- Purpose: close the long slot between a lift cart's open scissor well and the box that holds its electrics, so that washing water and coolant cannot splash through.
- Below the slot stands the upright leg of a steel track, 8 mm thick. Datum: the top outer edge of that leg.
- Above it runs a 30 x 30 mm square tube with 6 mm corner radii. Its underside is 66 mm above the datum, and its well-side face 10 mm outward.
- Both neighbours are steel, run straight past the slot, and are in place first. The box frame is 1,186 mm long.
- Nothing may stand further into the well than the leg's inner face, as rollers pass there.
- No load but splashes and a careless hand.
- Yearly need: 20.

The slot is closed by one strip of 2 mm DC01, cut by laser and folded once to an L. Sheet is enough, as nothing leans on it.

The flange is 18 mm wide: 8 to cover the leg's top and 10 to reach the plane of the tube's face. It ends flush with the leg's inner face, so the rollers' room stays free.

The upright is 90 mm high. It spans the 66 mm gap and laps the tube by 24, which is where the tube's corner radius begins; higher up the sheet would stand off. The lap and the flange each give a seam to weld, and take up small errors in the frame's height.

At 1,186 mm it is as long as the frame. The inside bend radius is 2 mm. It is painted with the frame after welding.

The model, in FreeCAD:

```python
"""Splash wall. It shuts the control box toward the well, from the track up to the frame's rail.

It is drawn upside down, its length along z. The fold's outside corner is the origin; the upright runs toward -y, and the flange toward -x, the well's side. The brief's datum lies at x = -10, y = 0.
"""

import math
import FreeCAD as App
import Part
from FreeCAD import Vector

GROUND = 50
RAIL, RAIL_IN = (100, 140, 5), 275
RAIL_OUT, RAIL_TOP = RAIL_IN + RAIL[0], GROUND + RAIL[1]
TRACK, TRACK_T = 90, 8
SHEET = 2
SHEET_BEND = 2
BOX_IN = 385
BOX_HALF = 595
BOX_TOP = 378
FRAME = (30, 30, 3)
FRAME_HALF = BOX_HALF - SHEET
FRAME_TOP = BOX_TOP - SHEET


def bent_section(corner, across, down, radius, thickness, z):
    """A sheet bent through a right angle. It runs along x from across to the outside corner (x, y), then down to that y."""
    x, y = corner
    outer = radius + thickness
    cx, cy = x - outer, y - outer
    c = math.cos(math.pi / 4)

    a = Vector(across, y, z)
    b = Vector(cx, y, z)
    b_mid = Vector(cx + outer * c, cy + outer * c, z)
    d = Vector(x, cy, z)
    e = Vector(x, down, z)
    f = Vector(x - thickness, down, z)
    g = Vector(x - thickness, cy, z)
    g_mid = Vector(cx + radius * c, cy + radius * c, z)
    h = Vector(cx, y - thickness, z)
    i = Vector(across, y - thickness, z)

    edges = [
        Part.LineSegment(a, b).toShape(),
        Part.Arc(b, b_mid, d).toShape(),
        Part.LineSegment(d, e).toShape(),
        Part.LineSegment(e, f).toShape(),
        Part.LineSegment(f, g).toShape(),
        Part.Arc(g, g_mid, h).toShape(),
        Part.LineSegment(h, i).toShape(),
        Part.LineSegment(i, a).toShape(),
    ]
    return Part.Face(Part.Wire(edges))


SPLASH_W, SPLASH_H = BOX_IN - RAIL_OUT + TRACK_T, FRAME_TOP - 2 * FRAME[2] - RAIL_TOP - TRACK

section = bent_section((0, 0), -SPLASH_W, -SPLASH_H, SHEET_BEND, SHEET, -FRAME_HALF)
wall = section.extrude(Vector(0, 0, 2 * FRAME_HALF))

result = wall
Part.show(result)
```
